A felt brake for steel strip is pressed down by two springs, each set by a hand nut. Each spring needs an upright stud that guides the brake's moving bridge and holds the nut.

Heights count from the top of the fixed steel base.
- Base: its hole for the stud may be 21 mm deep.
- Bridge: 20 mm thick, with a 10.1 mm hole. Its underside is at 18 mm. It sinks by up to 4.5 mm as the felts wear and is lifted by 2.2 mm to thread the strip.
- Spring on the bridge: 14 mm inside and 45 mm long when free. It is set between 35 mm (72 N) and 24.5 mm (148 N).
- Nut: 12 mm high. It must start on its thread by hand, before the spring pushes back.
- Sideways: the upper felt drags on the bridge with up to 50 N, shared by two studs.
- 60 a year, two for each machine.

The stud is a guide in the middle and a screw at both ends. It is turned from C45 to 10 mm, 108 mm long, with M10 threads, and is oiled against rust.

The lower 18 mm screw into the base. The next 48 mm stay plain, because the bridge slides there: it moves between 13.5 and 40.2 mm, and a thread would saw at its hole.

The upper thread runs from 48 to 90 mm. A free spring on the bridge ends at 38 + 45 = 83 mm, so the nut finds 7 mm of stud before it has to press. From the light to the strong setting it goes down 10.5 mm, seven turns of 1.5 mm. With worn felts it then stands at 58 mm, still 10 mm above the thread's end.

Drag bends the stud where it enters the base: 25 N x 28 mm = 0.7 N m, or 13 N/mm² in the thread's 8.2 mm core. The spring's pull adds 3 N/mm².

The part in OpenSCAD (millimetres):

```openscad
// Drag stud. The top of the base lies at z = 55, so the stud reaches from 18 below it to 90 above it.

$fn = 96;

DRAG_STUD_Z = [37, 145];
diameter = 10;
edge = 1;

// Revolves a closed outline of [diameter, level] about the Z axis.
module turned(outline) {
    rotate_extrude()
        polygon([for (p = outline) [p[0] / 2, p[1]]]);
}

// A shaft of one diameter, with both ends chamfered.
module shaft(d, start, end, edge = 0.5) {
    turned([
        [0, start],
        [d - 2 * edge, start],
        [d, start + edge],
        [d, end - edge],
        [d - 2 * edge, end],
        [0, end]
    ]);
}

shaft(diameter, DRAG_STUD_Z[0], DRAG_STUD_Z[1], edge);
```
